On top of a drone's thin mast sits a satellite antenna with a compass. Something must join the two.

- Mast: 4 mm rod, upright. Its top end is the datum.
- Antenna: 58 mm across, 37 g, with a flat underside that is held by adhesive foam tape and must peel off for a change.
- The antenna's 3 mm lead leaves the underside 14 mm from the centre and runs down beside the mast.
- The antenna must stay square to the mast.
- Load: 37 g at 4.3 g, about 1.6 N, with constant vibration.
- Nothing magnetic.
- Rain and sun.
- 300 a year.

A tape joint wants area and a rod joint wants length, so the part is a disc on a boss.

The disc is 22 mm across. The lead's near side is 12.5 mm from the centre, so it passes the rim with 1.5 mm to spare. That gives the tape 380 mm² for a load of 1.6 N. It is 2 mm thick and closed on top, so the mast's end stops against it and the tape has a whole face.

The boss is 8 mm across and 10 mm long, with a 4.1 mm bore. The mast is bonded over two and a half times its diameter, which keeps the antenna square.

Aluminium doesn't disturb the compass. Everything is round about one axis, so it is turned, drilled and parted from 6061-T6 bar, then anodised.

CAD program (CadQuery, mm):

```python
"""Antenna seat. Bonded on the mast, which ends at its z = 0."""

import cadquery as cq

BOND = 0.1  # the bore's play on the mast's diameter; epoxy fills it, 0.05 all round
MAST_D = 4
ANTENNA_SEAT_D, ANTENNA_SEAT_T, ANTENNA_BOSS_D, ANTENNA_BOSS_L = 22, 2, 8, 10

seat = cq.Workplane("XY").circle(ANTENNA_SEAT_D / 2).extrude(ANTENNA_SEAT_T)
boss = (
    cq.Workplane("XY")
    .circle(ANTENNA_BOSS_D / 2)
    .circle(MAST_D / 2 + BOND / 2)
    .extrude(-ANTENNA_BOSS_L)
)

result = seat.union(boss)
```
